Design the jaws of a small clamp for two sensor leads, 1.2 and 1.4 mm thick, inside a robot finger. They cross a joint that bends 90 degrees, and none of that movement may reach their plugs.

The clamp sits on a flat ledge with one M1.6 thread; the thread's mouth is the datum. The ledge is 3 mm high and has 20 mm of free width, and a cover leaves 4 mm of room above its face. The plugs' board stands 0.8 mm above the same face, and its edge is 2.7 mm below the datum. The plugs are 7.2 mm below the datum, one 4.2 mm to the left and the other 5.6 mm to the right. Above the clamp, the leads run over the joint 2.6 mm to the left and 0.7 mm to the right.

The leads' own stiffness is the only load. Each clamp has two jaws, so we need 240 jaws a year.

With 4 mm of room, two jaws of 1.7 mm make a stack of 3.4 mm. I give both the same shape, placed face to face, so the fitter can't mix them up. Each is 10 mm wide and 4.2 mm high, with one countersunk hole in the middle for the M1.6 screw. The countersink of the inner jaw simply faces the ledge.

The grooves lie 3.2 mm to each side, between the spread of the plugs and the narrower lanes over the joint. Closed, they form 1.05 mm bores. That squeezes the thick lead by 0.35 mm, but the bare thin one by only 0.15 mm. Either lead may lie on either side. Both ends of each groove open in a cone to 1.9 mm, so that a bending lead meets no sharp edge.

PA12, sintered from powder, forms the small coned grooves directly and is kind to the leads. But each sintered groove can be 0.1 mm too deep, and the bore then measures 1.25 mm. That still squeezes the thick lead by 0.15 mm, but would leave the bare thin one loose, and its plug would feel the joint move. So the fitter first winds two turns of polyimide tape, 0.05 mm thick and 3 mm wide, round the thin lead where the jaws hold it. They bring it to 1.4 mm as well, so it is squeezed like the thick one. The tape fits between the cones, which leave 3.35 mm of straight bore.

The model, in CadQuery:

```python
"""Lead clamp. Two of these, face to face, grip both leads behind their plugs. The origin is the middle of that face."""

import cadquery as cq

SIDES = (-1, 1)
TIP_LEAD_D = 1.2  # bare; in the jaws, two turns of 0.05 mm tape bring it to 1.4
GRIP = 0.3
LEAD_JAW, LEAD_JAW_X = (10, 1.7, 4.2), 3.2                      # each half of that clamp; its grooves
CLEARANCE = {1.6: 1.8, 2: 2.2, 2.5: 2.7, 3: 3.2, 4: 4.3}
SUNK_HEAD = {1.6: 3.6, 2: 4.5, 2.5: 5.6, 3: 6.7, 4: 9}  # the head's cone, carried up to its top

(_, thick, high), d = LEAD_JAW, TIP_LEAD_D - GRIP / 2
r, sink = d / 2, (d + thick / 2) / 2
flare = sink - r

clamp = (
    cq.Workplane("XY")
    .box(*LEAD_JAW, centered=(True, False, True))
    .faces(">Y")
    .workplane(origin=(0, 0, 0))
    .cskHole(CLEARANCE[1.6], SUNK_HEAD[1.6], 90)
)

groove = (
    cq.Workplane("XZ")
    .polyline([
        (0, -high / 2),
        (sink, -high / 2),
        (r, flare - high / 2),
        (r, 0),
        (r, high / 2 - flare),
        (sink, high / 2),
        (0, high / 2),
    ])
    .close()
    .revolve(360, (0, 0), (0, 1), clean=False)
)
for s in SIDES:
    clamp = clamp.cut(groove.translate((s * LEAD_JAW_X, 0, 0)), clean=False)

result = clamp
```
